- Two per desk globe, one at each pole of the ball: 40,000 a year. Each is a bearing and also hides the ragged tips of the map's strips, which reach 10 mm from the pole.
- Datum: the pole, a point on the ball's 75 mm radius.
- The ball is ABS, 2.4 mm thick, with a 10 mm hole countersunk to 11.4 mm at the surface. The cap is cemented to it.
- A fixed 4 mm steel axle runs through. Play of 0.2 to 0.4 mm is wanted.
- The frame's sleeve, 9.5 mm across, bears on the cap 2 mm above the datum.
- In assembly the axle's 3 mm tip arrives from inside the ball, up to 2 mm off line.
- Load from a leaning hand: 54 N along the axle and 13 N across it.
- No lubricant; dry rooms.

ABS cements to the ball and runs dry on steel at this speed and load, so cap and bearing are one moulding. A flange 25 mm across follows the ball's surface and covers the map 12.5 mm out from the pole. It is 1.1 mm thick at its rim, enough to fill from an edge gate, which keeps the gate off the bearing face.

The top is a low dome with a flat 7 mm across, where the sleeve bears.

The bore is 4.3 mm, giving 0.3 mm of play, and only 2 mm long, so its core pin is short and the axle cannot bind. Below it a funnel opens to 8.6 mm and catches a tip 2.8 mm off line. The hub round it is 9.8 mm across, leaving 0.1 mm a side for cement, and 3 mm long, about flush with the inside of the ball.

CAD program (CadQuery, mm):

```python
"""Pole cap. A low dome that lies on the ball, with a hub in the pole hole; its origin is the pole."""

import math
import cadquery as cq

BALL_R = 75
CEMENT_GAP = 0.1  # a side, round the caps' hubs
DRAFT = 1  # of the mouldings
ROOT_R = 0.8  # inside corners of the mouldings
POLE_HOLE_D = 10
CAP_D, CAP_H, CAP_RIM, CAP_DOME_R = 25, 2, 1.1, 40
CAP_FLAT_D = 7  # the thrust face
HUB_L = 3  # ends about flush with the inside of the shell
BEARING_D, BEARING_L = 4.3, 2
FUNNEL_D = 8.6  # leads the axle's tip into the bearing from inside the ball


def lean(height, angle=DRAFT):
    return height * math.tan(math.radians(angle))


r, hub_r, bore_r = CAP_D / 2, POLE_HOLE_D / 2 - CEMENT_GAP, BEARING_D / 2
root, rim = ((x, math.sqrt(BALL_R ** 2 - x ** 2) - BALL_R) for x in (hub_r, r))
edge, flat = (r - lean(CAP_RIM), rim[1] + CAP_RIM), (CAP_FLAT_D / 2, CAP_H)
throat = (bore_r + lean(BEARING_L, DRAFT / 2), CAP_H - BEARING_L)
cap = (
    cq.Workplane("XZ")
    .moveTo(*flat)
    .lineTo(bore_r, CAP_H)
    .lineTo(*throat)
    .lineTo(FUNNEL_D / 2, -HUB_L)
    .lineTo(hub_r - lean(HUB_L), -HUB_L)
    .lineTo(*root)  # hub
    .radiusArc(rim, BALL_R)
    .lineTo(*edge)
    .radiusArc(flat, -CAP_DOME_R)
    .close()
    .revolve(360, (0, 0), (0, 1))
    .edges(cq.selectors.NearestToPointSelector((0, 0, root[1])))
    .fillet(ROOT_R)
)

result = cap
```
